Heavy batteries slide sideways onto a drone's tray, and small stops keep them from moving lengthwise; 240 stops are needed a year. Each stands on the 3 mm tray over a 6.6 mm hole, midway in a gap of 30 mm between the square ends of two batteries, or 15 mm from the end of one. The batteries' undersides lie 5 mm above the tray, and one weighs 25.3 kg and may push with 3 g, about 750 N.

A round stop needs no alignment and can be parted straight from bright bar. I take 28 mm bar in 6061, which leaves 1 mm to each battery: enough to slide one in past it, too little for it to gather speed.

It is 16 mm high. The battery starts 5 mm up, so 10.5 mm of its end face meets the stop below the chamfer. A push of 750 N at the middle of that contact, 10.3 mm up, tips the stop with 7.7 N m. On a base 13.5 mm in radius that asks some 570 N of one M6 screw, far below its preload. The 6.6 mm hole goes right through, and both ends have a 0.5 mm chamfer, so no sharp edge meets the battery case.

The model, in build123d:

```python
"""Pack stop."""

import math
from build123d import *

PACK_STOP_D = 28
PACK_STOP_H = 16
CLEAR = {3: 3.4, 4: 4.5, 5: 5.5, 6: 6.6, 8: 9, 10: 11, 12: 12.5}
EDGE = 0.5


def rounded(corners, radius=0):
    """A flat outline through corners (x, y) or (x, y, corner radius)."""
    points, runs = [Vector(*c[:2]) for c in corners], []
    for i, corner in enumerate(corners):
        r = corner[2] if len(corner) > 2 else radius
        a, b = (points[i - 1] - points[i]).normalized(), (points[(i + 1) % len(points)] - points[i]).normalized()
        half = math.acos(a.dot(b)) / 2
        leg, rise = r / math.tan(half), r / math.sin(half) - r
        runs.append((points[i] + a * leg, points[i] + (a + b).normalized() * rise if r else None, points[i] + b * leg))
    return from_arcs(runs)


def from_arcs(runs):
    with BuildSketch() as flat:
        with BuildLine():
            for (start, mid, end), following in zip(runs, runs[1:] + runs[:1]):
                if mid is not None:
                    ThreePointArc(start, mid, end)
                Line(end, following[0])
        make_face()
    face = flat.face()
    return face if face.normal_at().Z > 0 else -face


def section(points):
    """Half the section of a round piece, as (radius, height), to be revolved about Z."""
    return Plane.XZ * rounded(points)


def round_body(outside, inside, length, lead=EDGE):
    """Section of a bar or sleeve on z = 0, with a lead-in at both ends."""
    r = outside / 2
    return section([(inside / 2, 0), (r - lead, 0), (r, lead), (r, length - lead), (r - lead, length), (inside / 2, length)])


with BuildPart() as stop:
    revolve(round_body(PACK_STOP_D, CLEAR[6], PACK_STOP_H), Axis.Z)

result = stop.part
```
